Background: an upright cylinder works a clamping beam through a pinned fork on its rod. The fork also tells a sensor when the clamp is nearly shut.

Requirements, measured from the pin's axis with the clamp shut:
- The beam's tail, 40 thick with an end radius of 45, swings about 15° on a pin of 40 diameter.
- The pin is 95 long; its two flats lie 34 to either side of the middle, facing forward, and it must not turn.
- The rod comes from below with an M36 × 2 thread that ends at -55; a lock nut and thin parts lie under the fork.
- A sensor's face stands 51 to one side of the middle, 18 forward of the pin and 122 below it. It loses the fork once the fork's lower edge is 8 above it. That must happen with 21 of upward travel left.
- Load: 133 kN push, 107 kN pull.
- 120 a year.

The sensor sets the length. With 21 still to go, the lower edge must be 122 - 8 = 114 below the shut pin, so it lies 114 - 21 = 93 below its own pin. At 95 wide, the flank passes the sensor with a gap of 3.5.

The fork is C45, flame-cut from plate and milled. The pin's bore goes through both ears before the slot is cut, so they line up. The slot is 46 wide for the 40 tail, and its floor at -51 clears the tail's end by 6. A 6 mm fillet at its foot eases the corner.

That leaves ears of 24.5 by 80. On the pull, the section beside the pin is smallest where an M8 set screw passes: 107,000 / 1640 = 65 MPa. The push bears on the pin with 133,000 / (2 × 24.5 × 40) = 68 MPa. One M8 in each ear holds the pin by its flats. The upper edges are bevelled by 18.

CAD program (CadQuery, mm):

```python
"""Clevis."""

import cadquery as cq

ENDS = (-1, 1)
CLAMP_ANCHOR = (-550, 680)
TAIL_SCREW = 8
ROD_THREAD = 36
CLEVIS, CLEVIS_Z, CLEVIS_SLOT, CLEVIS_BEVEL = (95, 80), (1190, 1325), (46, 1232), 18
CLEVIS_FILLET = 6  # at the foot of its slot
TAIL = (CLAMP_ANCHOR[0], 1283)
TAIL_PIN = 40
TAIL_SCREW_X = 34
LOW = (True, True, False)

foot, top = (z - TAIL[1] for z in CLEVIS_Z)
slot_foot = CLEVIS_SLOT[1] - TAIL[1]

slot = (
    cq.Workplane("XY", origin=(0, 0, slot_foot))
    .box(CLEVIS_SLOT[0], 2 * CLEVIS[1], top - slot_foot, centered=LOW)
    .edges("|Y and <Z")
    .fillet(CLEVIS_FILLET)
)
pin_hole = cq.Workplane("YZ").circle(TAIL_PIN / 2).extrude(CLEVIS[0] / 2, both=True)
rod_hole = (
    cq.Workplane("XY", origin=(0, 0, foot))
    .circle(ROD_THREAD / 2)
    .extrude(CLEVIS_SLOT[1] + CLEVIS_FILLET - CLEVIS_Z[0])
)
# from the pin out to the +Y side
screw_holes = (
    cq.Workplane("XZ")
    .pushPoints([(e * TAIL_SCREW_X, 0) for e in ENDS])
    .circle(TAIL_SCREW / 2)
    .extrude(-CLEVIS[1] / 2)
)

clevis = (
    cq.Workplane("XY", origin=(0, 0, foot))
    .box(CLEVIS[0], CLEVIS[1], top - foot, centered=LOW)
    .edges("|X and >Z")
    .chamfer(CLEVIS_BEVEL)
    .cut(slot)
    .cut(pin_hole)
    .cut(rod_hole)
    .cut(screw_holes)
)

result = clevis
```
